- Covers the front of a fibre-optic plug in shipping and storage. Fingers pull it off, and it is used again.
- Datum: tip of the plug's housing, z = 0; cable toward +z.
- Housing nose: 9.54 x 4.95 mm, with 0.3 mm chamfers at the tip; a key on top, 2.5 mm wide, ramps up from z = 0.3 and reaches 3.1 mm above the axis from z = 1.3 on.
- Side channels in the nose: 3.0 mm high, 8.44 mm across.
- Ferrule: 6.4 x 2.45 mm, stands out to z = -1.2. Its polished face must touch nothing.
- Sliding sleeve behind: front at z = 7.6, must stay free.
- Room ahead: to z = -14.
- Dust only, no water; -10 to 60 °C.
- 400,000 a year.

The polished face stands ahead of the housing, so the cap must stop on the housing. A ledge at z = 0 meets the tip, and the hollow point in front of it leaves the ferrule free.

The cap is moulded in PP, which springs back after many uses. It measures 11.4 x 7.2 mm, plus a 0.3 mm cross rib above and below for the fingers, and ends at z = 7.4, just short of the sleeve.

Four bumps near the mouth hold it. They bite 0.15 mm into the nose from above and below, where the broad 1 mm walls can give. They rise less than 0.25 mm from the room's wall and have long ramps, so they strip off the core. The pull-off force, estimated at 9 N, needs a test.

A slot for the key lets the cap on one way up and leaves about 0.4 mm of wall above it. The gate mark is recessed in one side of the body, at z = 4.9.

CAD program (CadQuery, mm):

```python
"""Dust cap."""

import math
import cadquery as cq

DRAFT = 0.5
PLAY = 0.1  # a side, between mouldings that slide
NOSE_W = 9.54
NOSE_H = 4.95
NECK_W = 8.44
LEAD_IN = 0.3
KEY_W = 2.5
KEY_TOP = 3.1
CAP_W, CAP_H, CAP_MOUTH, CAP_SHOULDER = 11.4, 7.2, 7.4, -2.0
CAP_TIP, CAP_TIP_W, CAP_WALL = -6.0, 2.5, 1.0
CAP_RIB_W, CAP_RIB_L, CAP_RIB_H, CAP_RIB_Z = 7.5, 1.4, 0.3, 1.8  # the same rib underneath
DIMPLE_D, DIMPLE_DEPTH, DIMPLE_Z = 1.4, 0.15, 4.9
GRIP_Z, GRIP_W, GRIP_LAND, GRIP_RAMP, GRIP_PITCH, GRIP_BITE = 5.0, 0.8, 0.5, 1.5, 5.0, 0.15


def drafted(width, height):
    """A rectangle whose sides lean in from the middle, both ways."""
    x, y = width / 2 - height / 2 * math.tan(math.radians(2 * DRAFT)), height / 2
    return [(width / 2, 0), (x, y), (-x, y), (-width / 2, 0), (-x, -y), (x, -y)]


def flared(width, height, y=0):
    """A rectangular room that widens by the draft up to the mouth."""
    spread = 2 * CAP_MOUTH * math.tan(math.radians(DRAFT))
    return (
        cq.Workplane("XY", origin=(0, y, 0))
        .rect(width, height)
        .workplane(offset=CAP_MOUTH)
        .rect(width + spread, height + spread)
        .loft(ruled=True)
    )


def cap_room():
    """Takes nose and key; the housing's tip seats on a ledge, so that the ferrule's face stands free"""
    key_h = KEY_TOP + PLAY / 2
    nose = flared(NOSE_W + 2 * PLAY, NOSE_H + PLAY)
    key = flared(KEY_W + 2 * PLAY, key_h, y=key_h / 2)
    room = (
        cq.Workplane("XY", origin=(0, 0, CAP_TIP + CAP_WALL))
        .rect(CAP_TIP_W - CAP_WALL, CAP_WALL)
        .workplane(offset=CAP_SHOULDER - CAP_TIP - CAP_WALL)
        .rect(NECK_W - 2 * LEAD_IN, NOSE_H - CAP_WALL)
        .loft(ruled=True)
        .faces(">Z")
        .wires()
        .toPending()
        .extrude(-CAP_SHOULDER)
        .union(nose.union(key))
    )
    # Four bumps pinch the nose near the mouth, where the broad walls spring
    crest, foot = NOSE_H / 2 - GRIP_BITE, NOSE_H / 2 + 2 * PLAY
    grips = (
        cq.Workplane("YZ")
        .polyline([
            (crest, GRIP_Z),
            (foot, GRIP_Z - GRIP_RAMP),
            (foot, GRIP_Z + GRIP_LAND + GRIP_RAMP),
            (crest, GRIP_Z + GRIP_LAND),
        ])
        .close()
        .extrude(GRIP_W / 2, both=True)
        .mirror("XZ", union=True)
    )
    for x in (GRIP_PITCH / 2, -GRIP_PITCH / 2):
        room = room.cut(grips.translate((x, 0, 0)))
    return room


rib = cq.Workplane("XY", origin=(0, 0, CAP_RIB_Z)).box(CAP_RIB_W, CAP_H + 2 * CAP_RIB_H, CAP_RIB_L)
dimple = cq.Solid.makeCone(
    DIMPLE_D / 4,
    DIMPLE_D / 2,
    DIMPLE_DEPTH,
    pnt=cq.Vector(DIMPLE_DEPTH - CAP_W / 2, 0, DIMPLE_Z),
    dir=cq.Vector(-1, 0, 0),
)

cap = (
    cq.Workplane("XY", origin=(0, 0, CAP_TIP))
    .polyline(drafted(CAP_TIP_W, CAP_TIP_W))
    .close()
    .workplane(offset=CAP_SHOULDER - CAP_TIP)
    .polyline(drafted(CAP_W, CAP_H))
    .close()
    .workplane(offset=CAP_MOUTH - CAP_SHOULDER)
    .polyline(drafted(CAP_W, CAP_H))
    .close()
    .loft(ruled=True)
    .union(rib)
    .cut(cq.Workplane(obj=dimple))
    .cut(cap_room())
)

result = cap
```
